Inside a runner gripper, an air cylinder moves a cross pin up and down, and the pin works two scissor jaws. Design the piece between rod and pin.

Heights are from the pin's centre:
- It slides in a 20 mm bore with 10 mm of stroke. At the bottom of the stroke the bore ends 8 mm below the pin.
- The cylinder's rod has a male M6 thread, 9 mm long. At the top of the stroke the cylinder's face is 33 mm above the pin.
- The pin is a hardened 4 mm dowel, 18 long, and must stay put in this piece.
- Both jaw tails, 12.1 mm thick together, stand on the pin side by side. They rise up to 16 mm above it and swing sideways.
- Force: 158 N pulling, 188 N pushing.
- 300 a year; greased, in dusty air.

A round piece guided by the bore keeps side forces off the cylinder's rod. It is turned from C45 to 19.8 mm, slotted on the mill, and blackened. The bore leaves 0.1 mm all round.

It reaches from 6 mm below the pin to 28 mm above. That keeps it 2 mm inside the bore's end at the bottom, and 5 mm off the cylinder at the top.

The slot is 12.3 mm wide for 12.1 mm of jaws, and open at both sides so that the tails can swing. Its roof is 17 mm above the pin, 1 mm over the tails. Above it, 11 mm of M6 thread takes the rod's 9.

The slot leaves two legs, 3.75 mm thick at the middle. The dowel is pressed into holes reamed 0.01 mm under size. It reaches 2.85 mm into each leg, and at 188 N bears on them with about 8 MPa.

The model, in CadQuery:

```python
"""Gripper plunger."""

import cadquery as cq

PRESS_STEEL = 0.01
JAW_T = 6
CAM_PIN_D = 4
PLUNGER_D, PLUNGER_Z, PLUNGER_ROOF, JAW_GAP = 20, (-6, 28), 17, 2 * JAW_T + 0.3  # from its cross pin

plunger = (
    cq.Workplane("XY", origin=(0, 0, PLUNGER_Z[0]))
    .circle((PLUNGER_D - 0.2) / 2)
    .extrude(PLUNGER_Z[1] - PLUNGER_Z[0])
    .faces(">Z")
    .edges()
    .chamfer(0.5)
)

jaw_slot = cq.Workplane("XY", origin=(0, 0, PLUNGER_Z[0])).box(
    2 * PLUNGER_D, JAW_GAP, PLUNGER_ROOF - PLUNGER_Z[0], centered=(True, True, False)
)
rod_hole = (
    cq.Workplane("XY", origin=(0, 0, PLUNGER_ROOF))
    .circle(6 / 2)
    .extrude(PLUNGER_Z[1] - PLUNGER_ROOF)
)
pin_hole = cq.Workplane("XZ").circle((CAM_PIN_D - PRESS_STEEL) / 2).extrude(PLUNGER_D, both=True)

result = plunger.cut(jaw_slot).cut(rod_hole).cut(pin_hole)
```
